Under a snare drum, wires are stretched between two straps. This part holds the fixed one.

Datum: a flat saddle on the shell, at the middle between two holes. Saddle 21 mm across, 47 mm along the drum and 1.5 mm thick, holes 9.2; shell 3 mm thick, holes 8.5; pitch 25 mm along the drum. M4 screws with washers clamp the shell from inside and reach 9.4 mm out from its inner face.

The strap is a nylon ribbon, 18 x 0.5 mm, and its two ends lie on each other. A steel bar, 38 x 14 x 4 mm, presses them down with two M5 x 12 screws, 24 mm apart across the drum. The bar's middle is 30 mm from the datum, toward the snare side. The hoop below begins at 47.5 mm, and its outside stands 10.7 mm above the saddle; the strap must clear that edge, and then turns inward through a rounded window in the hoop, 57 mm from the datum. Fittings to left and right leave 90 mm.

Pull: 140 N along the drum. Sweat and damp. 3,000 a year.

The strap has to be held well out from the wall, so the clamp's seat is 17.5 mm above the saddle, 6.8 mm further out than the hoop.

One zinc die casting, chromed, does this: a hollow foot, 20 x 46 mm and 12.5 high with 2.4 mm walls, under a T-shaped plate 5 mm thick. The T's cross bar is 38 x 14 mm, the size of the steel bar. Its upper edges are rounded by 1.5 mm, so that the ribbon doesn't bend over a corner.

Bosses under the cross bar deepen the M5 threads to 9 mm, and about 7 mm of each screw engages.

Two 8 mm spigots under the foot enter the shell and stop 0.7 mm short of its inside, so the screws clamp the wall. The pull tips the foot with 140 x 17.5 = 2,450 N mm, which puts only some 63 N on the further screw.

CAD program (CadQuery, mm):

```python
"""Butt. The origin lies on the plate's underside, 12.5 mm above the datum on the saddle; z points away from the shell, and -y to the snare side."""

from math import radians, tan
import cadquery as cq

DRAFT, ROOT = 1.5, 0.4  # of the castings: draft, and radius of inside corners
WALL = 3
MOUNT_PITCH = 25
GASKET = 1.5
LUG_CORNER = 5
SPIGOT_H = GASKET + WALL - 0.7  # ends short of the inside, so that screw and washer clamp the shell
SPIGOT_D, SPIGOT_DRAFT, MOUNT_THREAD, MOUNT_DRILL = 8, 1, 10, 12
BOSS_D, CROSS_RIB, LONG_RIB = 9, 4, 2
FOOT_W, FOOT_L, FOOT_H, FOOT_WALL = 20, 46, 12.5, 2.4
TONGUE_T = 5
CLAMP_Y, CLAMP_PITCH, CLAMP_BOSS = 30, 24, 4
BAR_L = 14
HEAD_W, HEAD_L, HEAD_ROUND = CLAMP_PITCH + BAR_L, BAR_L, 1.5  # the seat under a clamp bar
BUTT_Y = 60


def make_cone(bottom, top, height, z=0):
    """A cone that stands on height z, from its two radii."""
    return cq.Workplane(obj=cq.Solid.makeCone(bottom, top, height, cq.Vector(0, 0, z)))


def pair(piece, x, y):
    """The piece at (x, y) and at (-x, -y)."""
    return piece.translate((x, y, 0)).union(piece.translate((-x, -y, 0)))


def make_tapped(d, pitch, thread, drilled):
    """A blind tapped hole that runs up from z = 0."""
    core = (d - pitch) / 2
    return (
        cq.Workplane("XZ")
        .polyline([(0, 0), (d / 2, 0), (d / 2, thread), (core, thread), (core, drilled), (0, drilled + 0.6 * core)])
        .close()
        .revolve(360, (0, 0, 0), (0, 1, 0))
    )


def make_spigots():
    """Two spigots that pass the gasket and enter the shell; they hang from z = 0."""
    root = SPIGOT_D / 2 + SPIGOT_H * tan(radians(SPIGOT_DRAFT))
    section = (
        cq.Sketch()
        .polygon([
            (0, -SPIGOT_H), (SPIGOT_D / 2, -SPIGOT_H), (root, 0),
            (BOSS_D / 2, 0), (BOSS_D / 2, 1), (0, 1), (0, -SPIGOT_H),
        ])
        .vertices(cq.selectors.NearestToPointSelector((root, 0, 0)))
        .fillet(ROOT)
    )
    spigot = cq.Workplane("XZ").placeSketch(section).revolve(360, (0, 0, 0), (0, 1, 0))
    return pair(spigot, 0, MOUNT_PITCH / 2)


def make_cores(width, length, height, corner):
    """The hollow behind the spigots, less their bosses and the ribs that tie these to the walls and to each other."""
    end_l = (length - MOUNT_PITCH - CROSS_RIB) / 2
    side_w = (width - LONG_RIB) / 2
    end = (
        cq.Workplane("XY", origin=(0, (length - end_l) / 2, 0))
        .placeSketch(cq.Sketch().rect(width, end_l).vertices(">Y").fillet(corner))
        .extrude(height, taper=DRAFT)
    )
    boss = make_cone(BOSS_D / 2, BOSS_D / 2 + height * tan(radians(SPIGOT_DRAFT)), height)
    return (
        cq.Workplane("XY")
        .rarray(side_w + LONG_RIB, 1, 2, 1)
        .rect(side_w, MOUNT_PITCH - CROSS_RIB)
        .extrude(height, taper=DRAFT)
        .union(end)
        .union(end.rotate((0, 0, 0), (0, 0, 1), 180))
        .cut(pair(boss, 0, MOUNT_PITCH / 2))
        .edges()
        .filter(lambda e: e.BoundingBox().zlen > 1 and abs(abs(e.Center().y) - MOUNT_PITCH / 2) < BOSS_D / 2 + 0.2)
        .fillet(0.6)
    )


def mount_holes(seat, machined):
    """The two holes in the spigots: tapped M4, or as cored."""
    hole = make_tapped(4, 0.7, MOUNT_THREAD, MOUNT_DRILL) if machined else make_cone(1.6, 1.2, MOUNT_DRILL)
    return pair(hole, 0, MOUNT_PITCH / 2).translate((0, 0, seat - SPIGOT_H))


def make_foot():
    """The hollow foot under the plate; it hangs from z = 0."""
    cores = make_cores(FOOT_W - 2 * FOOT_WALL, FOOT_L - 2 * FOOT_WALL, FOOT_H, LUG_CORNER - FOOT_WALL)
    return (
        cq.Workplane("YX")
        .placeSketch(cq.Sketch().rect(FOOT_L, FOOT_W).vertices().fillet(LUG_CORNER))
        .extrude(FOOT_H, taper=DRAFT)
        .cut(cores.translate((0, 0, -FOOT_H)))
        .union(make_spigots().translate((0, 0, -FOOT_H)))
    )


def make_clamp_seat(length, width, machined):
    """A T whose cross bar, at the origin, takes a clamp's two M5 screws; the bar closes right down on its flat face."""
    x, y = HEAD_W / 2, HEAD_L / 2
    plan = (
        cq.Sketch()
        .polygon([
            (-x, -y), (x, -y), (x, y), (width / 2, y), (width / 2, length),
            (-width / 2, length), (-width / 2, y), (-x, y), (-x, -y),
        ])
        .vertices()
        .fillet(3)
    )
    boss = make_cone(5 - CLAMP_BOSS * tan(radians(2)), 5, CLAMP_BOSS, -CLAMP_BOSS)
    if machined:
        hole = cq.Workplane("XY", origin=(0, 0, -CLAMP_BOSS)).circle(2.5).extrude(CLAMP_BOSS + TONGUE_T)
    else:
        hole = make_cone(1.9, 1.6, CLAMP_BOSS + TONGUE_T, -CLAMP_BOSS)
    return (
        cq.Workplane("XY")
        .placeSketch(plan)
        .extrude(TONGUE_T, taper=DRAFT)
        .faces(">Z")
        .edges()
        .fillet(HEAD_ROUND)
        .union(pair(boss, CLAMP_PITCH / 2, 0))
        .edges(cq.selectors.BoxSelector((1 - x, 1 - y, -0.1), (x - 1, y - 1, 0.1), boundingbox=True))
        .fillet(ROOT)
        .cut(pair(hole, CLAMP_PITCH / 2, 0))
    )


machined = True

# The edges where the foot meets its plate
foot_roots = cq.selectors.BoxSelector(
    (-FOOT_W / 2 - 0.1, -FOOT_L / 2 - 0.1, -0.1),
    (FOOT_W / 2 + 0.1, FOOT_L / 2 + 0.1, 0.1),
    boundingbox=True,
)

butt = (
    make_clamp_seat(BUTT_Y - CLAMP_Y + FOOT_L / 2 + 1, FOOT_W + 2, machined)
    .translate((0, CLAMP_Y - BUTT_Y, 0))
    .union(make_foot())
    .edges(foot_roots)
    .fillet(ROOT)
    .cut(pair(make_cone(1.7, 2, TONGUE_T), 0, MOUNT_PITCH / 2))  # cored over the bosses
    .cut(mount_holes(-FOOT_H, machined))
)

result = butt
```
